- The inner end of a robot car's shell: it lengthens four bonded panels as far as the bulkhead.
- X from the seam with the panels, Y from the mid-plane, Z from the keel.
- Panels: belly and sides, 4 mm thick, flush outside; half widths 124 at Z 272, 151 at 210, 154 at 160, 146 at 90, 118 at 16. Beside the deck the sides rise as hollow fins, whose inner faces lean from Y ±122 at Z 210 to ±114 at 272.
- Outside: as the panels, but drawn in by 6 mm over the last 31 mm.
- Bulkhead: 10 mm plate at X 122 to 132, its edge 9 mm inside the panels' outline, M4 screws at (Y, Z) = (±130, 186) and (±98, 37).
- Deck: underside at Z 202, edges at Y ±106, M4 from above at X 112, Y ±98.5.
- Foam strips, 3 mm thick: under the deck at Y ±88.5 to ±93.5, and on the bulkhead 11 to 17 mm inside the panels' outline.
- The finished shell slides on over pegs at Y ±85 to ±93, whose tops lie at Z 188, and is then lifted by 2 mm.
- A 3 mm trim plate on each side bridges the seam and ends at X 29, Z 123 to 205.
- Spray to IP65; the seam carries the shell's weight during fitting. 50 a year.

A butt joint of 4 mm walls would be a weak seam for a long shell that is pushed on from one end. So this piece grows a tongue that reaches 12 mm under the panels. It is 2.85 mm thick, leaves 0.15 mm for epoxy, and is rooted over 11 mm on the inside of its own wall. It also lines the panels up while the glue sets. It ends at Z 186: above that, ledges and fins only meet the panels end to end. The tongue carries the weight, but these faces must be coated with epoxy as well, to keep out spray.

Sintered PA12 gives tongue, hollow walls and end ring in one piece, 132 mm long without the tongue. It is painted afterwards.

The deck's ledges have their underside at Z 190. While the shell slides 2 mm low they run on the pegs, and once it is lifted they are free of them. Each ledge has an M4 insert near the bulkhead.

The bulkhead sits in a pocket with 0.3 mm of play, against a 16 mm thick ring that holds its four inserts and the foam's groove. The trim plates' pockets are 1.5 mm deep and leave 2.5 mm of wall.

The part in CadQuery (millimetres):

```python
"""Waist shell of car B. Here X runs from the car's outer end, and the seam with the panels lies at 376."""

import cadquery as cq

SIDES = (1, -1)
INSERT_HOLE = {3: 4, 4: 5.6, 6: 8}  # for knurled heat-set inserts
CAR_B = 508
HITCH_Z = 102
DECK_Z, SHOULDER_Z, BELLY_Z = 210, 272, 7
SHOULDER, CREASE, WIDEST, WAIST = (124, SHOULDER_Z), (151, DECK_Z), (154, 160), (151.5, 101)
STEP, KNEE, BILGE = (146, 90), (135, 47), (118, 16)
FIN_INSIDE = (122, 114)
END_TAPER, END_INSET = 31, 6
WALL = 4
RIM_INSET = 20
LEDGE_Y = 87
LEDGE_Z = 190
BOND_LINE = 0.15
SHELL_DROP = 2  # a shell slides on low, clear of its gasket
WAIST_X, LAP = 376, 12  # car B's shell is longer than the printer's chamber and has a seam here
BADGE, BADGE_R = [(405, 205), (274, 205), (208, 123), (405, 123)], 6
BADGE_SUNK = 1.5
BADGE_PROUD = 1.5
DECK_T, DECK_Y = 8, 106
DECK_UNDER = DECK_Z - DECK_T
BULKHEAD_T = 10
BULKHEAD_INSET = 9
GASKET_T, GASKET_GROOVE = 3, 2  # self-adhesive closed-cell EPDM foam, squeezed by a third
RIM_GASKET, DECK_GASKET = (11, 17), (88.5, 93.5)
SHELL_SCREW_Y, SHELL_SCREW_END = 98.5, 20
RIM_SCREWS = [(s * y, z) for s in SIDES for y, z in ((130, 186), (98, 37))]
INSERT_DEPTH = 8 + 1
BEFORE, BEYOND = WAIST_X - 1, CAR_B + 1  # cuts run past both ends


def block(xs, ys, zs):
    size = (xs[1] - xs[0], ys[1] - ys[0], zs[1] - zs[0])
    return cq.Workplane("XY").box(*size, centered=False).translate((xs[0], ys[0], zs[0]))


def body_section(x, inset=0):
    """The body across X: sloping shoulders, curved sides, a step, and a crowned belly."""
    left = {p: (-p[0], p[1]) for p in (SHOULDER, CREASE, WIDEST, WAIST, STEP, KNEE, BILGE)}
    section = (
        cq.Workplane("YZ", origin=(x, 0, 0))
        .moveTo(*left[SHOULDER])
        .lineTo(*left[CREASE])
        .threePointArc(left[WIDEST], left[WAIST])
        .lineTo(*left[STEP])
        .lineTo(*left[KNEE])
        .lineTo(*left[BILGE])
        .threePointArc((0, BELLY_Z), BILGE)
        .lineTo(*KNEE)
        .lineTo(*STEP)
        .lineTo(*WAIST)
        .threePointArc(WIDEST, CREASE)
        .lineTo(*SHOULDER)
        .close()
    )
    return section.offset2D(-inset, "intersection") if inset else section


def body(start, end, inset=0, below=None):
    """A stretch of the body, cut off level at the height below."""
    solid = body_section(start, inset).extrude(end - start)
    if below:
        solid = solid.intersect(block((start - 1, end + 1), (-200, 200), (-10, below)))
    return solid


def channel(inset=0):
    """The channel between the fins."""
    lean = (FIN_INSIDE[0] - FIN_INSIDE[1]) / (SHOULDER_Z - DECK_Z)
    foot, top = FIN_INSIDE[0] + inset, FIN_INSIDE[1] + inset - 10 * lean
    return (
        cq.Workplane("YZ", origin=(BEFORE - 1, 0, 0))
        .polyline([(foot, DECK_Z - inset), (top, SHOULDER_Z + 10), (-top, SHOULDER_Z + 10), (-foot, DECK_Z - inset)])
        .close()
        .extrude(BEYOND - BEFORE + 2)
    )


# the car's outside
taper = CAR_B - END_TAPER
end_piece = cq.Solid.makeLoft([body_section(taper).val(), body_section(CAR_B, END_INSET).val()], True)
shell = body(WAIST_X, taper).union(cq.Workplane(obj=end_piece)).cut(channel())

# what a shell leaves free inside, clear of the ledges by which it hangs from the deck
room = (
    body(BEFORE, CAR_B - 26, WALL, below=SHOULDER_Z - 20)
    .cut(channel(WALL))
    .cut(block((BEFORE - 1, BEYOND), (-FIN_INSIDE[0] + 12, FIN_INSIDE[0] - 12), (LEDGE_Z, DECK_Z)))
)
shell = (
    shell.cut(room)
    .cut(body(BEFORE, BEYOND, RIM_INSET, below=LEDGE_Z))
    .cut(block((BEFORE, BEYOND), (-LEDGE_Y, LEDGE_Y), (LEDGE_Z - 2, DECK_Z + 1)))
    .cut(block((BEFORE, BEYOND), (-DECK_Y - 0.3, DECK_Y + 0.3), (DECK_UNDER, DECK_Z + 1)))
)
shell_inserts = (
    cq.Workplane("XY", origin=(0, 0, DECK_UNDER - INSERT_DEPTH))
    .pushPoints([(CAR_B - SHELL_SCREW_END, s * SHELL_SCREW_Y) for s in SIDES])
    .circle(INSERT_HOLE[4] / 2)
    .extrude(INSERT_DEPTH)
)
shell = shell.cut(shell_inserts)

# deck groove: a strip along both ledges
inner, outer = DECK_GASKET[0] - 0.6, DECK_GASKET[1] + 0.6
for ys in ((inner, outer), (-outer, -inner)):
    shell = shell.cut(block((BEFORE, BEYOND), ys, (DECK_UNDER - GASKET_GROOVE, DECK_UNDER)))

# bulkhead seat
seat_x = CAR_B - BULKHEAD_T
bosses = cq.Workplane("YZ", origin=(seat_x - 14, 0, 0)).pushPoints(RIM_SCREWS).circle(6).extrude(14)
shell = shell.union(bosses).cut(
    body(seat_x, seat_x + 2 * BULKHEAD_T, BULKHEAD_INSET - 0.3, below=DECK_UNDER + SHELL_DROP + 0.3)
)

# a groove round the rim that turns in under the deck, where the deck's gasket butts on it
groove_x, top = seat_x - GASKET_GROOVE, DECK_UNDER - GASKET_GROOVE + GASKET_T
rim_groove = (
    body(groove_x, seat_x, RIM_GASKET[0] - 0.6, below=top + 0.6)
    .cut(body(groove_x, seat_x, RIM_GASKET[1] + 0.6, below=top + RIM_GASKET[0] - RIM_GASKET[1] - 0.6))
    .cut(block((groove_x - 1, seat_x + 1), (-inner, inner), (HITCH_Z, DECK_Z)))
)
rim_inserts = (
    cq.Workplane("YZ", origin=(seat_x - INSERT_DEPTH, 0, 0))
    .pushPoints(RIM_SCREWS)
    .circle(INSERT_HOLE[4] / 2)
    .extrude(INSERT_DEPTH)
)
shell = shell.cut(rim_groove).cut(rim_inserts)

# the lap that the panels are bonded to
lap = (
    body(WAIST_X + 1, WAIST_X + LAP, WALL - 1, below=LEDGE_Z - 4)
    .union(body(WAIST_X - LAP, WAIST_X + LAP, WALL + BOND_LINE, below=LEDGE_Z - 4))
    .cut(body(WAIST_X - LAP, WAIST_X + LAP, WALL + 3))
)
shell = shell.union(lap)

# the rear end of the badge recesses, which follow the curved side
flank = cq.Edge.makeThreePointArc(cq.Vector(0, *CREASE), cq.Vector(0, *WIDEST), cq.Vector(0, *WAIST))
centre, flank_r = flank.arcCenter(), flank.radius()
badge_from, badge_to = 300, BADGE[0][0] + 0.3
recess = (
    block((badge_from, badge_to), (100, 200), (BADGE[3][1] - 0.3, BADGE[0][1] + 0.3))
    .edges("|Y")
    .fillet(BADGE_R + 0.3)
    .intersect(
        cq.Workplane("YZ", origin=(badge_from - 1, centre.y, centre.z))
        .circle(flank_r + 2 * BADGE_PROUD)
        .circle(flank_r - BADGE_SUNK)
        .extrude(badge_to - badge_from + 2)
    )
)
shell = shell.cut(recess).cut(recess.mirror("XZ"))

result = shell
```
